Helium at 20 K gives its cold through this part to the pumping array of a cryopump, about 5 W, and it also closes the end of the helium cylinder. With its upper face as z = 0, a stainless tube 23.9 mm outside ends open at z = -8 and can be gripped over 20 mm below that; the array lies on the upper face over a thin indium foil 41 mm across, held by four M3 screws on a 17.5 mm radius at 45 degrees. A temperature sensor 6.5 mm in diameter bolts up from below with an M3 screw at (-17.5, 0), and foil and array each have a 3.4 mm hole above it that vents its thread; inside are 24 bar, outside is high vacuum, and 400 are needed a year.

Copper carries heat well at 20 K only when it is very pure, so this is OFHC bar, turned in one piece with no joint between the gas and the upper face.

An 8 mm plate closes the tube. Brazing leaves copper soft, but with its edge free to tilt the plate sees only 1.24 × 2.5 × 12² / 8² = 7 MPa. Below it a sleeve with a 24 mm bore overlaps the tube by 20 mm. The end force of 1.1 kN puts 0.8 MPa of shear on that braze.

The sensor fixes both diameters. It covers radii from 14.25 to 20.75 mm, so the sleeve is 28 mm outside and the plate 42 mm. All five M3 threads go right through the plate outside the sleeve. They trap no gas in the vacuum and never meet the helium. The upper face is left flat and bare for the indium.

The part in CadQuery (millimetres):

```python
"""Second station."""

import cadquery as cq

TUBE_2 = 23.9
STATION_T = 8
SLEEVE_2 = 28
DIODE_AT = (-17.5, 0)

BORE_R = (TUBE_2 + 0.1) / 2
SLEEVE_R = SLEEVE_2 / 2

# the turned body: a flange with a sleeve below it, edges chamfered
body = (
    cq.Workplane("XZ")
    .polyline([
        (0, 0),
        (0, -STATION_T),
        (BORE_R, -STATION_T),
        (BORE_R, -27.7),
        (BORE_R + 0.3, -28),
        (SLEEVE_R - 0.3, -28),
        (SLEEVE_R, -27.7),
        (SLEEVE_R, -STATION_T),
        (21, -STATION_T),
        (21, -0.5),
        (20.5, 0),
    ])
    .close()
    .revolve(360, (0, 0, 0), (0, 1, 0))
)

# four array screws and the diode
result = (
    body.copyWorkplane(cq.Workplane("XY"))
    .polarArray(17.5, 45, 360, 4)
    .hole(3, STATION_T)
    .pushPoints([DIODE_AT])
    .hole(3, STATION_T)
)
```
